A ball bearing, 40 × 62 × 12, sits flush in a housing bore and must be kept from sliding out forward. Its outer ring begins at 56 mm diameter; inside that are the seal and the inner ring, which must stay free.

Taking the housing face as 0, a gear's flat side turns at 6 mm in front of it, and the gear's 51 mm hub passes through to the bearing. The recess round the bearing is 92 across. The gear is already on its shaft when the bearing goes in, so no tool reaches the front. The housing has three 5.5 mm holes on a 73 mm circle, 120° apart, open to a screwdriver from behind.

Only small end thrust acts, in grease. One in each robot, 200 a year.

Since nothing can be driven from the front, the ring itself carries the threads: three M5, tapped right through, with the screws coming from behind through the housing.

The bore is 56, so the ring overlaps the bearing's outer ring by 3 mm all round and leaves the seal free. The gear's 51 mm hub turns inside it with 2.5 mm to spare. The outside is 86, which drops into the 92 recess and leaves 4 mm of metal beyond each thread.

Of the 6 mm in front of the housing, the ring takes 4 and leaves 2 mm to the turning gear. Four millimetres is five turns of an M5 thread, enough for the small thrust.

A flat ring like this is laser-cut from C45 plate, tapped, tumbled and blackened.

The part in CadQuery (millimetres):

```python
"""Middle retainer."""

import cadquery as cq

MIDDLE_RING = (3, 73)  # tapped holes, bolt circle
THICK = 4
OUTER = 86
WINDOW = 56
TAPPED = 5

count, circle = MIDDLE_RING

plate = (
    cq.Workplane("XY")
    .circle(OUTER / 2)
    .circle(WINDOW / 2)
    .extrude(THICK)
    .faces(">Z")
    .workplane(origin=(0, 0, THICK))
    .polarArray(circle / 2, 0, 360, count)
    .hole(TAPPED)
)

result = plate
```
